A toddler picks off or one of three music styles by sliding this knob in the toe of a toy robot. All distances run outward from the tip of the switch's lever.
- The lever is 3 by 3 mm and stands 4.1 mm out of the switch's body. It moves 9 mm sideways in four detented positions, at 3 to 6 N.
- The toe's wall is 3 mm thick. Its inner face is about 2.8 mm beyond the lever's tip at the middle of the slot.
- The slot is 16.3 mm wide and 5 mm high, centred on the lever's height and travel.
- Knob and switch go in together from inside the foot.
- The knob is small enough to swallow, so it must stay in even if it comes loose from the lever and is pulled with 70 N.
- 100,000 a year.

Staying in matters more than the grip on the lever. A flange of 10.4 by 6.4 mm therefore lies behind the slot. The slot is 5 mm high, so the flange can't follow the knob out, whatever happens to the press fit.

In front, the knob is 6.3 by 4.3 mm at its tip and stands about 3.3 mm out of the toe, enough for a small finger to push. Over the 9 mm travel it keeps about 0.4 mm from each end of the slot, so the switch's own ends stop it.

Behind the flange, a square socket of 2.94 mm is pressed on the 3 mm lever. A lead-in helps it on, and the socket stops about 1 mm short of the switch's body.

It is moulded in red ABS. A narrow hollow up the middle avoids sink marks. The core forms hollow and socket together, and the gate hides on the flange.

CAD program (CadQuery, mm):

```python
"""Slider knob. z points out of the slot; the socket behind it is pushed on the switch's lever.
z = 0 is the back of the flange, 0.15 mm outward from the lever's tip."""

import math
import cadquery as cq

RIB_DRAFT = 0.6
SLOT_H = 5
KNOB_W = 6.5
LEVER = 3


def lean(height, draft):
    return abs(height) * math.tan(math.radians(draft))


def block(width, length, tip, root, corner=0, draft=RIB_DRAFT):
    """A rib or pad, width by length at its tip and wider toward its root."""
    grown = lean(root - tip, draft)
    foot = cq.Sketch().rect(width + 2 * grown, length + 2 * grown)
    if corner:
        foot = foot.vertices().fillet(corner + grown).reset()
    plane = cq.Plane((0, 0, root), (1, 0, 0), (0, 0, 1 if tip > root else -1))
    return cq.Workplane(plane).placeSketch(foot).extrude(abs(tip - root), taper=draft)


knob = (
    block(KNOB_W - 0.2, SLOT_H - 0.7, 9, 1, 0.9)
    .faces(">Z")
    .edges()
    .fillet(0.7)
    .union(block(10.4, 6.4, 1.2, 0, 1.6, 0))
    .union(block(LEVER + 2.8, LEVER + 2.8, -3.2, 0.5, 1))
    .cut(block(LEVER - 0.06, LEVER - 0.06, -0.15, -3.2, draft=0))
    .cut(block(LEVER - 0.06, LEVER - 0.06, -2.7, -3.2, draft=40))  # lead-in
    .cut(block(2.4, 1.6, 7.2, -1))
)

result = knob
```
